This part carries an air gripper beside a robot's tool axis. It is the outermost piece of the hand and hangs over an open machine. Datum: tool axis; x towards the finger tips.

- Post: end 36 across, four M5 threads on a 24 circle, and holes for 4 mm pins at x ±13, 4.3 deep.
- Gripper, on the same side as the post: M5 threads at x 78 and 98, y ±22; holes for 4 mm pins at x 88, y ±22, 4.3 deep. Its body ends at x 115 and is 68 wide.
- Sensor box, same side: M5 threads at x 48, y ±18.
- Load: a 3 kg electrode at x 177, at 2 g.
- Nothing may drop into the machine. The gripper must go back to the same place after removal.
- 300 a year.

All three neighbours bolt to one face, so a flat plate is enough: 6061-T6, 8 thick, laser cut to 154 by 64, drilled and reamed, tumbled and anodised. It runs from x −42 to 112 and stays inside the gripper's outline at the front.

At the post's edge the load gives 59 N × 159 mm = 9.4 N m. On a modulus of 683 mm³ that is 14 MPa. Stiffness matters more: a 3 kg electrode sags by about 0.15 mm at the grip. That is the same each time and is taught in with the position.

The joints to post and gripper have two pins each, a round one and a diamond one that allows for errors in spacing. They repeat the position while the 5.5 screw holes leave play. The sensor box needs none. The pins are pressed 4 deep into blind holes and stand 4 out. Because the holes do not go through, a loose pin cannot fall out of the underside. The ten screws have their heads there, so they go in with thread lock, which is renewed whenever the gripper has been off.

CAD program (build123d, mm):

```python
"""Gripper plate, drawn upside down: post, gripper and sensor box bolt to the face z = 0, which looks up when the hand hangs over the machine."""

import math
from collections import namedtuple
from build123d import *

PX = (1, 0, 0)
PY = (0, 1, 0)
PZ = (0, 0, 1)
NZ = (0, 0, -1)


def polar(radius, angle):
    return radius * math.cos(math.radians(angle)), radius * math.sin(math.radians(angle))


def spaced(count, first=0):
    return [first + k * 360 / count for k in range(count)]


def ring(centre, out, pcd, angles):
    """Points on a bolt circle in the face that looks along out. Angles count from y on x faces, and from x on the others."""
    u, v = (PY, PZ) if out[0] else (PX, PZ) if out[1] else (PX, PY)
    return [tuple(c + a * i + b * j for c, i, j in zip(centre, u, v)) for a, b in (polar(pcd / 2, angle) for angle in angles)]


def on(point, out, x=None):
    """The place of a piece that has its origin at point and its z along out."""
    return Plane(point, x_dir=x or (PY if out[0] else PX), z_dir=out).location


Holes = namedtuple("Holes", "kind d depth out at through pitch", defaults=[False, None])
PITCH = {3: 0.5, 4: 0.7, 5: 0.8, 6: 1, 8: 1.25, 10: 1.5, 12: 1.75, 16: 2}
CLEAR = {3: 3.4, 4: 4.5, 5: 5.5, 6: 6.6, 8: 9, 10: 11, 12: 13.5, 16: 18}
LEAD_IN = 0.5
EDGE_BREAK = 0.5  # chamfer of the cut edges that a hand or a cable meets
NOTCH_STOCK = 4
CORNERS = spaced(4, 45)
POST_PCD = 24
HAND_X, HAND_W, HAND_T = (-42, 112), 64, 8
GRIPPER_X = 92
GRIPPER_SCREWS = [(GRIPPER_X + x, y) for x in (-14, 6) for y in (-22, 22)]
SENSOR_BOX_X = 48
SENSOR_SCREWS = [(SENSOR_BOX_X, y) for y in (-18, 18)]
HAND_DOWEL = (4, 8)
POST_DOWELS = [(-13, 0), (13, 0)]
GRIPPER_DOWELS = [(GRIPPER_X - 4, y) for y in (-22, 22)]


def lathe_section(points, plane=Plane.XZ):
    """Half the section of a round piece; a third number rounds that corner."""
    with BuildSketch() as section:
        Polygon(*[p[:2] for p in points], align=None)
        for p in points:
            if len(p) > 2:
                fillet(section.vertices().sort_by_distance((*p[:2], 0))[0], p[2])
    return plane * section.sketch


def slot_floor(row):
    start, end = (Vector(p) - Vector(row.out) * row.depth for p in row.at)
    with BuildSketch() as floor:
        SlotCenterToCenter((end - start).length, row.d)
    return Plane((start + end) / 2, x_dir=end - start, z_dir=row.out) * floor.sketch


def machine(*rows):
    """Cuts rows of holes into the part that is being built."""
    for row in rows:
        if row.kind in ("slot", "notch"):
            extrude(slot_floor(row), amount=row.depth, mode=Mode.SUBTRACT)
            if row.kind == "notch":
                loft([slot_floor(row._replace(d=row.d + 2 * (EDGE_BREAK + up), depth=NOTCH_STOCK - up)) for up in (-1, 2.5)], ruled=True, mode=Mode.SUBTRACT)
            continue
        r, mouth = row.d / 2, LEAD_IN * (row.kind == "seat")
        points = [(0, 0), (r + mouth, 0), *([(r, -mouth)] if mouth else []), (r, -row.depth)]
        if row.kind == "mouth":
            points = [(0, 2), (r + row.depth + 2, 2), (r - 1, -row.depth - 1)]
        if row.kind == "tap" and not row.through:  # the core hole runs on for three pitches
            pitch = row.pitch or PITCH[row.d]
            points += [(r - pitch / 2, -row.depth), (r - pitch / 2, -row.depth - 3 * pitch)]
        tip = 0.3 * row.d * (row.kind == "drill" and not row.through)
        tool = revolve(lathe_section([*points, (0, points[-1][1] - tip)]), Axis.Z, mode=Mode.PRIVATE)
        with Locations(*[on(p, row.out) for p in row.at]):
            add(tool, mode=Mode.SUBTRACT)


def window_outline(u, v, width, height, corner):
    with BuildSketch() as window:
        with Locations((u, v)):
            RectangleRounded(width, height, corner)
    return window.sketch


HAND_HOLES = [Holes("drill", CLEAR[5], HAND_T, NZ, ring((0, 0, 0), NZ, POST_PCD, CORNERS) + [(x, y, 0) for x, y in GRIPPER_SCREWS + SENSOR_SCREWS], True),
              Holes("ream", HAND_DOWEL[0], HAND_DOWEL[1] / 2, NZ, [(x, y, 0) for x, y in POST_DOWELS + GRIPPER_DOWELS])]  # blind, so that no pin can drop into the machine


def gripper_plate_outline():
    return window_outline(sum(HAND_X) / 2, 0, HAND_X[1] - HAND_X[0], HAND_W, 8)


with BuildPart() as plate:
    extrude(gripper_plate_outline(), amount=HAND_T)
    machine(*HAND_HOLES)

result = plate.part
```
